A toy tank's single motor drives both axles through one lengthwise shaft. From the front face of its first bearing, the shaft runs in plain 2.1 mm bores at 0 to 4, 14 to 16 and 89 to 93 mm; a gear with a 2.19 mm bore is fixed on it from 17.2 to 22.6 mm, and 5 mm long pinions of 1.98 mm bore are fixed from −5.4 to −0.4 and from 93.6 to 98.6 mm. It enters the first two bearings from behind with the gear already on it, and must set its own end float there. It turns at about 420 rpm, and a stalled motor brings 48 mN m, all of which one pinion may have to take; 100,000 shafts a year.

At 48 mN m a 2 mm shaft is twisted to 16 × 48 / (π × 8) ≈ 31 MPa, so thin C45 wire is ample, and its steps can be cold headed.

It is 104 mm long, so that both ends finish flush with the pinions. Front and rear stay at 2.0 mm and pass through every bearing. Only the gear's seat is upset, to 2.2 mm over 5.4 mm, so the gear slides freely from the rear until the last few millimetres.

A collar 3.4 mm across and 0.8 mm thick stands just ahead of the seat. It stops the gear as it is pressed on, and faces the second bearing 0.4 mm away. With the front pinion on the far side of the first bearing, it fixes the shaft lengthwise without clips. Seat and ends are knurled after heading, since the fits alone wouldn't carry the torque. The seat's knurl adds 0.15 mm to its diameter. The ends' may add only 0.05 mm, since at 2.05 mm they still pass the 2.1 mm bores, and it covers just the 5 mm under each pinion, so that the bearings run on smooth wire. The program leaves the knurls out.

The part in FreeCAD (millimetres):

```python
"""Layshaft, along Z with its rear toward +Z; the front face of the first bearing is at Z = -38."""

import math
import FreeCAD as App
import Part
from FreeCAD import Vector

AXLE_X, AXLE_Z = 57, 32
MODULE = 0.6
PINION_TEETH = 10
AXLE_TEETH = 26
AXLE_CENTRES = MODULE * (PINION_TEETH + AXLE_TEETH) / 2
SHAFT_Z = 38.5
CROWN_BEHIND = math.sqrt(AXLE_CENTRES**2 - (SHAFT_Z - AXLE_Z) ** 2)
CROWNS = [(CROWN_BEHIND - AXLE_X, 1), (CROWN_BEHIND + AXLE_X, -1)]  # place along the shaft, and side, of the two crown gears that the end pinions drive; on opposite sides they turn the same way
PINION_L = 5
SPUR_NOSE = -20.8
SPUR_TO = -15.4
CROWN_MESH_R = 7.5
SHAFT_D = 2
SHAFT_FROM, SHAFT_TO = (x + side * (CROWN_MESH_R - PINION_L / 2) for x, side in CROWNS)
SEAT_RISE, COLLAR_RISE, COLLAR_T = 0.2, 1.4, 0.8  # a gear passes freely along the wire, and is pressed on a raised seat up to a collar
POINT = 0.3  # the chamfer on axles, layshaft and pins


def stepped(steps):
    """The half section of a headed wire, from (diameter, from, to) along it; both ends are pointed."""
    (r0, z0), *middle, (r1, z1) = [(d / 2, z) for d, start, end in steps for z in (start, end)]
    return [(0, z0), (r0 - POINT, z0), (r0, z0 + POINT), *middle, (r1, z1 - POINT), (r1 - POINT, z1), (0, z1)]


SHAFT_COLLAR = SPUR_NOSE - COLLAR_T
SHAFT_STEPS = [(SHAFT_D, SHAFT_FROM, SHAFT_COLLAR), (SHAFT_D + COLLAR_RISE, SHAFT_COLLAR, SPUR_NOSE), (SHAFT_D + SEAT_RISE, SPUR_NOSE, SPUR_TO), (SHAFT_D, SPUR_TO, SHAFT_TO)]

points = [Vector(r, 0, z) for r, z in stepped(SHAFT_STEPS)]
profile = Part.Face(Part.makePolygon(points + points[:1]))
wire = profile.revolve(Vector(0, 0, 0), Vector(0, 0, 1), 360)

result = wire
Part.show(result)
```
